A sensor at the tip of each fork on a pallet stacker has a fixed 4 mm lead with bare ends, and this part protects the lead inside the fork. The fork is a steel channel, open downward, with a 20 mm inner bend radius. When it is down, a leg with load wheels lies inside it.

Measured from the carriage bar's rear face, where the lead enters, the wheels reach to 830 mm. Stiffeners bound the corner: one runs to 490 mm and has its top 20 mm below the fork's top plate, and another runs to 420 mm and stands 12 mm from the side wall. A wheel pin ends 8.8 mm from that wall, 24 mm below the top plate. Both forks need one, 240 a year.

The lead has to stay in the fork's upper corner, because anything that sags would be caught by the leg or the wheels. A straight steel tube, 8 mm outside with a 1 mm wall, fits there. It lies against the bend, above the pin's end and 3.5 mm clear of the inner stiffener. The lower stiffener carries its first 490 mm; the last 410 mm are held by the welds alone.

Its 6 mm bore lets the 4 mm lead be threaded through by its bare end, so a damaged sensor can be replaced without cutting anything open. The tube is 900 mm long and ends 70 mm past the wheels.

S235 tube is sawn to length, deburred inside at both ends so that it can't cut the lead, and stitch-welded to the fork. Plastic conduit would need clips, for which the corner has no room.

The model, in CadQuery:

```python
"""Fork conduit."""

import cadquery as cq

BAR_Y = 710
BAR_T = 20
HEEL_Y = BAR_Y + BAR_T
CONDUIT_D = 8
CONDUIT_WALL = 1
CONDUIT_YS = (HEEL_Y, 1630)


def make_fork_conduit():
    """Keeps the tip sensor's lead in the fork's corner, clear of the leg.
    Drawn upright: z = 0 is its end at the bar's rear face, and z runs toward the fork's tip. BAR_Y and CONDUIT_YS count from the truck's front."""
    length = CONDUIT_YS[1] - CONDUIT_YS[0]
    return (
        cq.Workplane("XY")
        .circle(CONDUIT_D / 2)
        .circle(CONDUIT_D / 2 - CONDUIT_WALL)
        .extrude(length)
    )


result = make_fork_conduit()
```
